Magnetic angle sensors on a circuit board sit close behind a motor's windings, and the windings' stray field must be kept off them. The screen for this lies on the front of the bulkhead between the two, in a round room of 88.4 mm bore with a dome of 63.2 mm standing in its middle. Counted from the bulkhead's face, the coils begin 0.6 mm up. A plug with the motor's pins passes through to the board: it is 6.2 mm wide, bent along an 80.4 mm circle, with round ends centred 17.5° to either side of its middle. The place is dry and warm. We need 1,000 a year.

The screen has to be magnetic, flat and thin, so I cut it by laser from galvanised steel sheet, DX51D. At 0.3 mm thick it takes half the room and stays 0.3 mm off the coils.

Bore and outside are 63.6 and 88 mm, 0.2 mm clear of dome and wall all round. It is bonded down, so it needs no holes.

The plug settles the one other feature. A closed slot with half a millimetre of clearance would leave a rim only 0.2 mm wide, which would bend or burn away. So the cut runs out through the edge as an open notch with round ends. Inside it a band 4.8 mm wide still joins the two sides. The plug passes with 0.5 mm to spare.

The model, in CadQuery:

```python
"""Shield."""

import math

import cadquery as cq

SHIELD_T, SHIELD_D, SHIELD_BORE, SHIELD_CUT_W = 0.3, 88, 63.6, 14.8
SENSOR_PIN_AT = [-17.5, 17.5]


def polar(radius, angle):
    a = math.radians(angle)
    return radius * math.cos(a), radius * math.sin(a)


def arc_slot(pcd, span, width, z, height):
    start, end = span
    middle = (start + end) / 2
    inner, outer = pcd / 2 - width / 2, pcd / 2 + width / 2

    def cap(angle, side):
        x, y = polar(pcd / 2, angle)
        dx, dy = polar(width / 2, angle + side * 90)
        return x + dx, y + dy

    return (
        cq.Workplane("XY", origin=(0, 0, z))
        .moveTo(*polar(inner, start))
        .threePointArc(polar(inner, middle), polar(inner, end))
        .threePointArc(cap(end, 1), polar(outer, end))
        .threePointArc(polar(outer, middle), polar(outer, start))
        .threePointArc(cap(start, -1), polar(inner, start))
        .close()
        .extrude(height)
    )


shield = (
    cq.Workplane("XY")
    .circle(SHIELD_D / 2)
    .circle(SHIELD_BORE / 2)
    .extrude(SHIELD_T)
    .cut(arc_slot(SHIELD_D, SENSOR_PIN_AT, SHIELD_CUT_W, 0, SHIELD_T))  # the stator's plug passes here
)

result = shield
```
